An indoor delivery robot needs a left outer skin, 1,500 a year, with its face 206 mm from the centre plane and no fastener in sight, able to take a person leaning with 100 N. In mm outward (x), from the robot's centre (y) and the ground (z), it fills the gap between door edge (y −165.5), rear panel (165.5), base (z 268) and cap rim (z 935, inner face x 203); the floor offers M4 nuts on x 197 at y −140, −60 and 100, z 255, and the side plate, face at x 168, has M4 tabs at x 186, y 156, z 465 and 780. A guard plate at x 188 to 190 has windows 18 wide and 27 high around y −150, with top edges at z 315 and 715, and a door bracket sweeps out to x 196 in front of y −81, from z 329 to 687. Behind the guard a second bracket passes at x 183, with screw heads 5.7 mm wide out to x 184.7, at y −160 and −140. Behind the cap's rim hang the roof's tabs, face at x 199.2, at the same three y as the floor's nuts.

Hidden fixing means that the skin goes on low and is lifted. Three tabs then reach 11 mm up behind the cap's rim, and two hooks near the front edge take the guard's plate with 8 mm of lap. Screws follow only where other covers hide them: three in the foot tabs and two in lugs at the rear edge.

Tabs, hooks and ribs on one 3 mm wall call for injection moulding, in ABS, with slides for the hooks and the lugs' holes.

The door bracket leaves 7 mm beside the wall, so the ribs there are only 4 mm deep. Behind its way they are 7 and 8 mm. The front edge turns in 4 mm to stiffen it, and 9 mm below z 325, where the bracket never comes.

A cross of ribs at mid-height ends 0.2 mm from the side plate, so whoever leans on the middle of the skin soon presses on steel.

The front edge has no such prop, as the door bracket passes behind it. The strip from that edge to the upright rib at y −75 has a second moment of area of about 970 mm⁴, and its hooks are 400 mm apart. In ABS of 2,300 MPa, even built in at both hooks, it bends under 100 N by 100 × 400³ / (192 × 2,300 × 970) = 15 mm. Even if the panel behind took two thirds of the load, 5 mm would remain, more than the 3 mm between the edge and the bracket's way, and a moving bracket could catch on level ribs. The ribs in that way are therefore two upright ones, 4 mm deep, at y −130 and −100 from z 320 to 700, and the bracket slides along them. Without level ribs the wall carries less of the load back to the panel, so under 100 N the edge may bend by more than 5 mm, until it meets the guard's plate after 9 mm. The skin then drags on a passing bracket, and may stop the door.

The part in CadQuery (millimetres):

```python
"""Side skin left."""

import cadquery as cq

HALF_W = 206
HALF_L = 245
CORNER = 80
CORNER_Y = HALF_L - CORNER
WALL = 3
RIB = 1.8
SKIN_Z = (269, 934)
DOOR_EDGE_Y, DOOR_GAP, DOOR_SLOT_Z, RETURN = -CORNER_Y - 0.5, 2, 325, 4
SHEET_T = 2
SIDE_X = 166
SIDE_Y = (-167, 152)
SIDE_FACE = SIDE_X + SHEET_T
TAB_W = 30
SIDE_TABS_Y = (-140, -60, 100)
RAIL_Y = {"lower": -150, "upper": -63}
JOGGLE_Y = -83
GUARD_X = 188
HOOK_Y = RAIL_Y["lower"]  # the heads of the second bracket's screws pass on both sides of a hook
HOOK_ZS, HOOK_PITCH, HOOK, HOOK_PLAY = (315, 715), 6, (2.8, 12, 8), 0.2  # its finger's thickness, its neck and its lap
SKIN_LUG_X, SKIN_LUG_Y, SKIN_LUG_ZS, SKIN_LUG_T, SKIN_PROP = 186, SIDE_Y[1] + 2 * SHEET_T, (465, 780), 2.2, (40, 560)
TAB_SCREW_Z, TUCK = 255, 12
CLEAR = {2.9: 3.4, 3: 3.4, 3.5: 4.1, 4: 4.5, 5: 5.5, 6: 6.6}

(low, high), inner, front = SKIN_Z, HALF_W - WALL, DOOR_EDGE_Y + DOOR_GAP


def skin_tabs(face):
    """Sections of the two tabs of a skin whose outside lies at face: one tucks under the cap, one is screwed behind the base."""
    inside = face + WALL
    tuck, screwed = inside + 0.3, face + 2 * WALL
    top = [(inside - 1, high), (tuck, high), (tuck, high + TUCK), (tuck + WALL, high + TUCK), (tuck + WALL, high - WALL + 0.2), (inside - 1, high - WALL)]
    foot = [(inside - 1, low), (inside - 1, low + WALL), (screwed + WALL, low + WALL - 0.2), (screwed + WALL, TAB_SCREW_Z - 7), (screwed, TAB_SCREW_Z - 7), (screwed, low)]
    return top, foot


def ribs(points, width, height, depth):
    """Drafted ribs that stand on the inside of the skin, centred on points (y, z)."""
    return cq.Workplane("YZ", origin=(-inner, 0, 0)).pushPoints(points).rect(width, height).extrude(depth, taper=0.5)


skin = cq.Workplane(origin=(-HALF_W, front, low)).box(WALL, CORNER_Y - 0.5 - front, high - low, centered=False)

# the front edge turns in beside the door's slot, and further where it closes the slot's foot
for top, depth in ((high, RETURN), (DOOR_SLOT_Z, 9)):
    skin = skin.union(ribs([(front + WALL / 2, (low + top) / 2)], WALL, top - low, depth))

# ribs, which are low and upright where the door bracket passes, tabs, lugs, hooks and a prop on the side plate
middle, rear = JOGGLE_Y + 8, SKIN_LUG_Y + SKIN_LUG_T / 2
rib_zs = (300, *SKIN_LUG_ZS, SKIN_PROP[1], 670, 905)
skin = (
    skin.union(ribs([(y, (low + high) / 2) for y in (middle, rear)], RIB, high - low - 40, 8))
    .union(ribs([((middle + rear) / 2, z) for z in rib_zs], rear - middle, RIB, 7))
    .union(ribs([((front + 1 + middle) / 2, z) for z in (SKIN_LUG_ZS[1], 905)], middle - front - 1, RIB, RETURN - 0.5))
    .union(ribs([(y, 510) for y in (-130, -100)], RIB, 380, RETURN))  # the bracket slides along these when someone leans on the front edge
)

for y in SIDE_TABS_Y:
    for tab in skin_tabs(-HALF_W):
        skin = skin.union(cq.Workplane("XZ", origin=(0, y, 0)).polyline(tab).close().extrude((TAB_W - 6) / 2, both=True))

finger, neck, lap = HOOK
prop_depth = inner - SIDE_FACE - HOOK_PLAY
hooks = [(HOOK_Y + k * HOOK_PITCH, z + (lap - neck) / 2) for z in HOOK_ZS for k in (-1, 0, 1)]
skin = (
    skin.union(ribs([(rear, z) for z in SKIN_LUG_ZS], SKIN_LUG_T, TAB_W - 6, inner - SKIN_LUG_X + 7))
    .union(ribs([SKIN_PROP], RIB + 0.1, 24, prop_depth))
    .union(ribs([SKIN_PROP], 24, RIB + 0.1, prop_depth))
    .union(ribs(hooks, RIB, neck + lap, inner - GUARD_X + HOOK_PLAY + finger))
)

# screw holes in the feet
skin = skin.cut(
    cq.Workplane("YZ", origin=(-(HALF_W - 2 * WALL), 0, 0))
    .pushPoints([(y, TAB_SCREW_Z) for y in SIDE_TABS_Y])
    .circle(CLEAR[4] / 2)
    .extrude(WALL)
)

# the throats of the hooks, which take the guard's plate; they run out forward
for z in HOOK_ZS:
    skin = skin.cut(
        cq.Workplane(origin=(-(GUARD_X + SHEET_T + HOOK_PLAY), -HALF_L, z - 0.5))
        .box(SHEET_T + 2 * HOOK_PLAY, HOOK_Y + 2 * HOOK_PITCH + HALF_L, lap + 1.5, centered=False)
    )

# screw holes in the lugs
skin = skin.cut(
    cq.Workplane("XZ", origin=(0, SKIN_LUG_Y + SKIN_LUG_T, 0))
    .pushPoints([(-SKIN_LUG_X, z) for z in SKIN_LUG_ZS])
    .circle(CLEAR[4] / 2)
    .extrude(WALL)
)

result = skin
```
